- The job: close the side of a hospital robot between its fixed skirt and its rising upper body, so that the sinking body never comes down on a ledge.
- Datum: the vehicle's mid-plane, its middle lengthwise, and the ground.
- Behind it: the frame's flat side wall, outer face 250 from the mid-plane, reaching 630 to each end.
- Below it: the skirt, outer face at 266.5, top edge at height 136.
- Outside it: the side cover's inward lip, edge at 270.5. The lip moves between heights 140 and 200.
- At the ends: hoods that move with the cover, inside radius 275 about points 560 from the middle, leaning inwards by 3°.
- Knocks of up to 500 N from beds; mop water and disinfectant.
- Hands touch its edges during service.
- Needed: 240 a year.

Fingers are kept safe if the lip always passes a smooth face at a small, constant gap. So the apron's face lies flush with the skirt at 266.5, which leaves 4 mm to the lip. It runs from 136.5 to 206 high, half a millimetre above the skirt and 6 mm past the lip's highest position.

It is a folded channel of 2 mm stainless 304, which needs no paint that a passing cover could scrape. The upper and lower flanges are 16.5 deep and reach the frame wall, so a knock goes into the wall and not into a free sheet.

A straight end would run into the curved hood, whose inside is only about 266 from the mid-plane at 630. Beyond 555 the sheet therefore slopes in and lies flat on the frame, where it is welded. The hood has no lip and passes these ends at 10 to 20 mm, which lets a finger in. The apron can't bulge out to fill this gap, since the brackets that hold the hood from inside sink into it. So the hood's designer is asked for an inward strip along the lower edge on both sides of each hood, 6 to 16 wide and from 560 to 628 from the robot's middle, which leaves 4 mm to the apron. To suit it, the apron's ends are smooth and upright over the whole stroke. Without the strip fingers are safe only along the side cover, so the hoods must have it before the robot is built. Such a hood must be slid on from the robot's end, since its strip can't pass down over the brackets. Laser cutting and folding suit the number, and the cut edges are broken by 0.3 mm for hands.

The part in CadQuery (millimetres):

```python
"""Apron. x counts from the robot's middle and y from the ground; z = 0 is the outer face, 266.5 from the mid-plane, and z points in to the frame, here called the tub."""

import math

import cadquery as cq

EDGE_BREAK = 0.3
TUB_X = 630
TUB_Y = 250
SKIRT_T = 1.5
SKIRT_OFF = 15
SKIRT_Y = TUB_Y + SKIRT_OFF + SKIRT_T
FACET_X = (555, 598)
APRON_Z, APRON_T = (136.5, 206), 2  # flush with the skirt and up into the side cover, so that the sinking body meets no ledge


def flank_panel(low, high, t, flange):
    """A channel whose ends turn in to lie on the tub; y is the height, and z points to the tub."""
    deep, channel = flange - t, FACET_X[0] - 12
    middle, end = (low + high) / 2, TUB_X - 2

    # one end, bent twice, with inside radius t
    mitre = t * math.tan(math.atan2(deep, FACET_X[1] - FACET_X[0]) / 2)
    near = [(FACET_X[0], 0), (FACET_X[1], deep)]
    far = [(x - mitre, z + t) for x, z in near]
    wing = (
        cq.Workplane("XZ", origin=(0, high, 0))
        .polyline([(channel + 2, 0), *near, (end, deep), (end, flange), *far[::-1], (channel + 2, t)])
        .close()
        .extrude(high - low)
    )
    for (x, z), r in [(far[0], t), (near[0], 2 * t), (near[1], t), (far[1], 2 * t)]:
        wing = wing.edges(cq.selectors.NearestToPointSelector((x, middle, z))).fillet(r)

    # the channel, with its flanges towards the tub
    inside = (
        cq.Workplane("XY", origin=(0, middle, t))
        .box(2 * channel, high - low - 2 * t, flange - t, centered=(True, True, False))
        .edges("|X and <Z")
        .fillet(t)
    )
    trough = (
        cq.Workplane("XY", origin=(0, middle, 0))
        .box(2 * channel, high - low, flange, centered=(True, True, False))
        .edges("|X and <Z")
        .fillet(2 * t)
        .cut(inside)
    )

    # the web runs on between the corner reliefs to join the ends
    web = cq.Workplane("XY", origin=(0, middle, 0)).box(
        2 * channel + 4, high - low - 6 * t, t, centered=(True, True, False)
    )
    return web.union(trough).union(wing).union(wing.mirror("YZ"))


def break_edges(sheet, size, t, flange):
    """Breaks the outline of the panel on both faces, but not the edges across its thickness."""
    along_x = sheet.edges("|X").filter(lambda e: e.Length() < FACET_X[0] or e.Center().z > flange - 0.1)
    along_y = sheet.edges("|Y").filter(
        lambda e: abs(e.Center().x) > TUB_X - 3 or (e.Length() < 3 * t + 0.1 and e.Center().z < t + 0.1)
    )
    along_z = sheet.edges("|Z").filter(lambda e: e.Length() > t + 0.1)
    bends = sheet.edges("not (|X or |Y or |Z)")
    outline = bends.vals() + along_x.vals() + along_y.vals() + along_z.vals()
    return sheet.newObject(outline).chamfer(size)


edge = EDGE_BREAK
flange = SKIRT_Y - TUB_Y

apron = flank_panel(*APRON_Z, APRON_T, flange)
result = break_edges(apron, edge, APRON_T, flange)
```
